- End cap of a linear carriage. It holds the roller that lays a steel sealing strip back onto the module.
- Datum: middle of the carriage table's underside; x outward, y across, z up.
- Table: 118 wide, ending at x 74. From x 62 outward its top is at z 10, with M3 threads at x 68, y ±52.
- Roller: 10 x 83.4, axis at x 86, z 4.75, on two 4 mm grooved pins, 28 long, driven in from the sides; the grooves are in their outer half. The strip pushes it up with less than 10 N.
- The strip, 82 wide, passes out below at z -1.
- When the carriage overruns, a strip clamp 82 wide passes underneath, with screw heads up to z 3.4. It comes in to x 94.7 at most, 3.7 short of the roller.
- A 1 mm sheet covers top and front, with M3 screws in the front at y ±30, z 8.5.
- Mist and dust. Six per robot, 600 a year.

With under 10 N to carry, this can be plastic. Acetal slackens round a plain pin, but the ridges of grooved ones bite into it. It doesn't corrode, and won't scratch the strip if they touch. At 600 a year a mould wouldn't pay, so it is milled from plate, with 3.5 mm inside corners for a 6 mm cutter.

It is a U-shaped frame, open toward the table for the roller and the rising strip. The opening is 84 mm wide, 0.3 mm longer than the roller at each end. That leaves side arms of 17 mm, which give the pins a long seat. The front wall, at x 104 to 111, is 7 mm thick for the M3 threads.

Below the front wall a relief reaches up to z 4, so the clamp's screw heads pass with 0.6 mm to spare. At the back the frame laps over the table's step, 6 mm thick, where two M3 hold it from above.

The part in CadQuery (millimetres):

```python
"""Strip guide."""

import cadquery as cq

CLEARANCE = {3: 3.4, 4: 4.5, 5: 5.5, 6: 6.6, 8: 9}
LEAD_IN = 0.5
THIN = 1
STRIP = 0.15
STRIP_PLAY = 0.6  # between the roller and the strip once it lies flat; magnets in the module draw it down
CARRIAGE_LENGTH = 224
TABLE_WIDTH = 118
TABLE_GAP = 1
TABLE_LENGTH = 148
TABLE_TOP = 124
TABLE_STEP = 10
CHANNEL = 84
GUIDE_HEIGHT, GUIDE_WALL, GUIDE_RELIEF, GUIDE_SCREW, NOSE_SCREW = 16, 7, 4, (68, 52), (30, 8.5)  # the relief clears the strip clamp's screws
CUTTER_CORNER = 3.5  # inside corners, for a 6 mm cutter
ROLLER_D = 10
PIN = 4
PRESS_ROLLER = (86, STRIP + STRIP_PLAY - TABLE_GAP + ROLLER_D / 2)
SIDES = (-1, 1)

GUIDE_START, GUIDE_END = TABLE_TOP / 2 + 0.5, CARRIAGE_LENGTH / 2 - THIN


def make_strip_guide():
    """The carriage's end cap: a frame that holds the roller which lays the strip down."""
    channel = (
        cq.Workplane("XY")
        .rect(2 * (GUIDE_END - GUIDE_WALL), CHANNEL)
        .extrude(GUIDE_HEIGHT)
        .edges("|Z")
        .fillet(CUTTER_CORNER)
    )
    relief = cq.Workplane("XY").box(CARRIAGE_LENGTH, CHANNEL, GUIDE_RELIEF, centered=(True, True, False))
    guide = (
        cq.Workplane("XZ")
        .polyline([(TABLE_LENGTH / 2, 0), (GUIDE_END, 0), (GUIDE_END, GUIDE_HEIGHT - THIN), (GUIDE_END - THIN, GUIDE_HEIGHT),
                   (GUIDE_START, GUIDE_HEIGHT), (GUIDE_START, TABLE_STEP), (TABLE_LENGTH / 2, TABLE_STEP)])
        .close()
        .extrude(TABLE_WIDTH / 2, both=True)
        .cut(channel)
        .cut(relief)
    )

    # screws
    guide = (
        guide.copyWorkplane(cq.Workplane("XY", origin=(0, 0, GUIDE_HEIGHT)))
        .pushPoints([(GUIDE_SCREW[0], k * GUIDE_SCREW[1]) for k in SIDES])
        .hole(CLEARANCE[3], GUIDE_HEIGHT - TABLE_STEP)
    )
    # nose, tapped M3
    guide = (
        guide.copyWorkplane(cq.Workplane("YZ", origin=(GUIDE_END, 0, 0)))
        .pushPoints([(k * NOSE_SCREW[0], NOSE_SCREW[1]) for k in SIDES])
        .hole(3, GUIDE_WALL)
    )
    # left and right pin, reamed
    return (
        guide.copyWorkplane(cq.Workplane("XZ", origin=(0, -TABLE_WIDTH / 2, 0)))
        .pushPoints([PRESS_ROLLER])
        .hole(PIN)
        .faces("<Y or >Y")
        .edges("%CIRCLE")
        .chamfer(LEAD_IN)
    )


result = make_strip_guide()
```
